Close the tail of a quadcopter body and hold its antennas there, behind the metal plates. Datum: the top of the bottom plate, at the middle of the motor axes; y points to the nose, in mm.

Two 6 mm posts at (±26.5, -189) rise 49.5 to the top plate. The top plate is 2.5 thick, and its tail has corners at (±35.5, -200.5), (±29.5, -204) and (±16, -194). The bottom plate is 2.5 thick and has 3.2 holes at (±25, -201), open from below.

Carry three 1/4-36 antenna jacks, with 8 mm nuts and flanges up to 12 across, and a T antenna with 4 mm sleeves and thin tips. The battery lead rises on the centre line between the jacks and the top plate.

The case lid is 75 above the datum. Expect knocks in landings, rain, and 60 °C in storage. 300 a year.

Sloped seats, sleeves and eyes in one hollow piece, 300 times a year, mean printing. PETG stands the 60 °C. It is stiff, so a hard strike may crack it, and I accept reprinting.

Two sleeves with 6.3 mm bores slide over the posts and pass knocks on to them. Friction won't hold a stiff print down, so two bosses with 2.3 mm pilots take thread-forming screws from below. A step at 49.5 mm carries the top plate's tail, with 0.3 mm of play behind it.

The jack faces slope 38° aft, and the outer two splay 11° outward. Each seat is an even 2.5 mm wall, with a hexagonal trap outside for the nut and a 12.5 mm flat inside for the flange, so the jack is screwed in from inside. That flat is the floor of a recess, which at 12 mm would leave a 12 mm flange no play to turn in; 12.5 mm gives it 0.25 mm all round. The battery lead's notch ends at y = -211, which leaves 0.5 mm of ceiling between it and the middle recess.

Two legs carry 4.2 mm eyes with 1.8 mm slits. The antenna's thin tips drop through, and the sleeves slide home sideways. Most walls are 2 mm. The front is open, and lets the supports out from under the flat ceiling.

The part in CadQuery (millimetres):

```python
"""Tail mount."""

import math

import cadquery as cq

PLATE = 2.5
ARM = 7
BAY = 40
Z_BOTTOM = PLATE  # this and the next four: undersides over the floor, used only for the posts' length; the part's own z = 0 is the bottom plate's top
Z_ARM = Z_BOTTOM + PLATE
Z_CLAMP = Z_ARM + ARM
Z_BAY = Z_CLAMP + PLATE
Z_TOP = Z_BAY + BAY
PILOT = 2.3  # in the prints, for the 2.9 x 13 thread-forming screws
PILOT_DEPTH = 11


def pair(x, y):
    return [(x, y), (-x, y)]


STANDOFF_D = 6
LONG_STANDOFF = Z_TOP - Z_ARM
TAIL_POSTS = pair(26.5, -189)
TOP_TAIL = [(35.5, -200.5, 1), (29.5, -204, 1), (16, -194, 1)]
TAIL_STEP = LONG_STANDOFF  # the top plate lies on it
TAIL_GAP = 0.3
TAIL_WALL = 2
TAIL_FOOT = 2
TAIL_FRONT = -183
TAIL_BLANK = 60  # the cube that the facets are cut from
FLANK = [(30.3, -224, 0), (38.7, TAIL_FRONT, 0), (38.7, TAIL_FRONT, 25)]
JAW = [(20, -212.5, 0), (33, -200, 0), (30.3, -224, 25)]
BLOCK_FACETS = [FLANK, JAW,
                [(0, -228.5, 25), (30, -225.5, 25), (0, -230, 43)],  # back
                [(30.3, -225, 25), (30.3, -223.5, 42), (24.5, -227.5, 40)],  # its corner
                [(0, -212, 0), (30, -209, 0), (0, -228.5, 25)]]  # undercut
PANEL_FACETS = [FLANK, JAW,
                [(0, -230, 28), (16, -230, 28), (0, -231, 44)],  # the raised panel down the middle of the back
                [(16, -230, 28), (18.5, -226.5, 28), (11, -231, 44)],  # its bevel
                [(0, -214.5, 0), (16, -214.5, 0), (0, -230, 28)]]  # its undercut
PANEL_WIDTH = (20, 14)  # outside, inside
TAIL_PORT = [(0, TAIL_FOOT), (3, TAIL_FOOT), (3, 4), (0, 7)]  # x, height: lets the T antenna's lead in
CREST = (-212.5, 56.5)  # y and height where the antenna faces begin
CREST_FACET = [(11, *CREST), (34, -206, 52), (16, -194.5, 52)]
TAIL_NOTCH = [(0, -211), (10.8, -211), (16, -194), (17.5, TAIL_FRONT), (0, TAIL_FRONT)]  # stays clear of the middle flange's recess
TAIL_OPENING = [(0, -211), (18, -208), (20, -204), (20, TAIL_FRONT), (0, TAIL_FRONT)]  # in the foot
SLEEVE_BORE = STANDOFF_D + 0.3  # the sleeves pass a knock on to the standoffs
SLEEVE_WALL = 1.8
SLEEVE_WEB = (10, 3)  # to the flank: long, thick
TAIL_SCREWS = pair(25, -201)  # a stiff print can't cling to the standoffs as TPU does, so it is screwed down
TAIL_BOSS = (6.5, PILOT_DEPTH + 1.5)  # diameter, height
SLOPE = 38
SPLAY = 11  # of the two outer antennas
ROOF = 5
BOSS = (21.5, 21.5, 3)  # the raised middle seat: wide, long, high
ANTENNA_X = 20.5
ANTENNA_DOWN = 11
ANTENNA_MOUTH = 9.6
SMA = (6.7, 2.5)  # hole and wall for an SMA bulkhead jack, 1/4-36 x 11
SMA_FLANGE = 12.5  # the flat inside that the jack's flange bears on, with play for 12 mm to turn
SMA_NUT = (8.25, 1.5)  # across flats, deep: traps the 8 mm nut, so that the jack is screwed in from inside
LEG_END = -251
LEG_PLAN = [(25.5, -207), (15.8, -207), (10, LEG_END), (16.3, LEG_END)]
LEG_SIDE = [(-206, 0, 0), (LEG_END, 0, 0), (LEG_END, 7.5, 0.5), (-243, 7.5, 0.5), (-242.5, 12, 1.5), (-235, 12.5, 4),
            (-224.5, 24, 0), (-222, 24, 0)]
EYE = (-238.5, 8.3)  # y, height
EYE_D = 4.2  # for the 4 mm sleeves of a T antenna: its thin tips drop through the slits, and it is slid home sideways
EYE_SLIT = 1.8
SHELF = (30, 16, 2)  # wide, long, thick


def prism(corners, z, height):
    """An upright prism over a ring of corners."""
    return cq.Workplane(origin=(0, 0, z)).polyline(corners).close().extrude(height)


def antenna_face(side):
    """The sloping face of the tail mount: the middle one (side 0), the right (1) or the left (-1)."""
    return cq.Plane(cq.Location((side * BOSS[0] / 2, *CREST))
                    * cq.Location((0, 0, 0), (1, 0, 0), SLOPE)
                    * cq.Location((0, 0, 0), (0, 1, 0), side * SPLAY))


def beyond(plane, offset):
    """The waste on the outer side of a plane."""
    return (cq.Workplane(plane).workplane(offset=offset)
            .rect(4 * TAIL_BLANK, 4 * TAIL_BLANK).extrude(2 * TAIL_BLANK))


def tail_block(facets, low, high, width=TAIL_BLANK, hollow=False):
    """A right half between two heights, cut to its facets; hollow gives the room inside it."""
    block = (cq.Workplane(origin=(0, TAIL_FRONT - TAIL_BLANK, low))
             .box(width, TAIL_BLANK, high - low, centered=False))
    for facet in facets:
        a, b, c = [cq.Vector(*point) for point in facet]
        outward = (b - a).cross(c - a)
        block = block.cut(beyond(cq.Plane(a, b - a, outward), -TAIL_WALL * hollow))
    for side in (0, 1) if hollow else (1,):  # inside, each seat has its own flat
        block = block.cut(beyond(antenna_face(side), -ROOF * hollow))
    return block


def tail_bracket():
    """The right one of two legs with a slit eye for a T antenna, and the right half of the shelf between their ends."""
    bracket = cq.Workplane("YZ").polyline([corner[:2] for corner in LEG_SIDE]).close().extrude(TAIL_BLANK)
    for y, z, radius in LEG_SIDE:
        if radius:
            bracket = bracket.edges(cq.selectors.NearestToPointSelector((TAIL_BLANK / 2, y, z))).fillet(radius)
    eye = cq.Workplane("YZ").center(*EYE).circle(EYE_D / 2).extrude(TAIL_BLANK)
    slit = cq.Workplane("YZ").center(EYE[0], EYE[1] + EYE_D).rect(EYE_SLIT, 2 * EYE_D).extrude(TAIL_BLANK)
    shelf = cq.Workplane(origin=(0, LEG_END, 0)).box(SHELF[0] / 2, SHELF[1], SHELF[2], centered=False)
    return bracket.cut(eye).cut(slit).intersect(prism(LEG_PLAN, 0, TAIL_BLANK)).union(shelf)


ceiling = TAIL_STEP - TAIL_WALL
prong = [(x, y - TAIL_GAP) for x, y, _ in TOP_TAIL]
post = (*TAIL_POSTS[0], 0)
screw = (*TAIL_SCREWS[0], 0)

mount = (
    tail_block(BLOCK_FACETS, 0, TAIL_STEP)
    .union(tail_block(BLOCK_FACETS + [CREST_FACET], TAIL_STEP, TAIL_BLANK))
    .union(tail_block(PANEL_FACETS, 0, ceiling, PANEL_WIDTH[0]))
    .union(tail_bracket())
    .cut(tail_block(BLOCK_FACETS, TAIL_FOOT, ceiling, hollow=True))
    .cut(tail_block(PANEL_FACETS, TAIL_FOOT, ceiling, PANEL_WIDTH[1], hollow=True))
    .cut(prism(TAIL_OPENING, 0, TAIL_FOOT))
)
port = (cq.Workplane("XZ", origin=(0, TAIL_POSTS[0][1], 0))
        .polyline(TAIL_PORT).close().extrude(TAIL_POSTS[0][1] - EYE[0]))
mount = mount.cut(port)

# sleeve for the standoff and its web
mount = (
    mount
    .union(cq.Workplane(origin=post).circle(SLEEVE_BORE / 2 + SLEEVE_WALL).extrude(TAIL_STEP))
    .union(cq.Workplane(origin=post).box(*SLEEVE_WEB, TAIL_STEP, centered=(False, True, False)))
)

# boss for the screw and its rib to the sleeve
mount = (
    mount
    .union(cq.Workplane(origin=screw).circle(TAIL_BOSS[0] / 2).extrude(TAIL_BOSS[1]))
    .union(cq.Workplane(origin=screw).box(TAIL_WALL, TAIL_POSTS[0][1] - TAIL_SCREWS[0][1], TAIL_BOSS[1],
                                          centered=(True, False, False)))
)

# the top plate's tail lies in this step
step = prong + [(prong[-1][0], TAIL_FRONT), (TAIL_BLANK, TAIL_FRONT), (TAIL_BLANK, prong[-1][1])]
mount = mount.cut(prism(step, TAIL_STEP, TAIL_BLANK))
mount = mount.cut(prism(TAIL_NOTCH, TAIL_STEP / 2, TAIL_BLANK))  # the way up for the battery lead

# drilled from below
mount = (
    mount
    .copyWorkplane(cq.Workplane("YX", origin=post))
    .pushPoints([(0, 0)])
    .cskHole(SLEEVE_BORE, SLEEVE_BORE + 1.2, 90)
    .copyWorkplane(cq.Workplane("YX", origin=screw))
    .pushPoints([(0, 0)])
    .hole(PILOT, PILOT_DEPTH)
)
mount = mount.mirror("YZ", union=True)

# the raised middle seat, sunk 1 mm into the roof
boss = (
    cq.Workplane(origin=(0, -BOSS[1] / 2, -1))
    .box(BOSS[0] - 0.2, BOSS[1], BOSS[2] + 1, centered=(True, True, False))
    .edges("|Z").fillet(2)
    .faces(">Z").edges().chamfer(0.6)
)
mount = mount.union(cq.Workplane(obj=boss.val().moved(antenna_face(0).location)))

for side in (-1, 0, 1):
    spot, seat = (side * (ANTENNA_X - BOSS[0] / 2), -ANTENNA_DOWN), ROOF - SMA[1]
    face = antenna_face(side)
    nut = (cq.Workplane(face).workplane(offset=-seat).pushPoints([spot])
           .polygon(6, SMA_NUT[0] / math.cos(math.pi / 6)).extrude(SMA_NUT[1]))
    flange = (cq.Workplane(face).workplane(offset=-ROOF).pushPoints([spot])
              .circle(SMA_FLANGE / 2).extrude(-ROOF))
    mount = (
        mount
        .copyWorkplane(cq.Workplane(face).workplane(offset=BOSS[2]))
        .pushPoints([spot])
        .cboreHole(SMA[0], ANTENNA_MOUTH, BOSS[2] + seat - SMA_NUT[1], BOSS[2] + ROOF + 1)
        .cut(nut)
        .cut(flange)
    )

result = mount
```
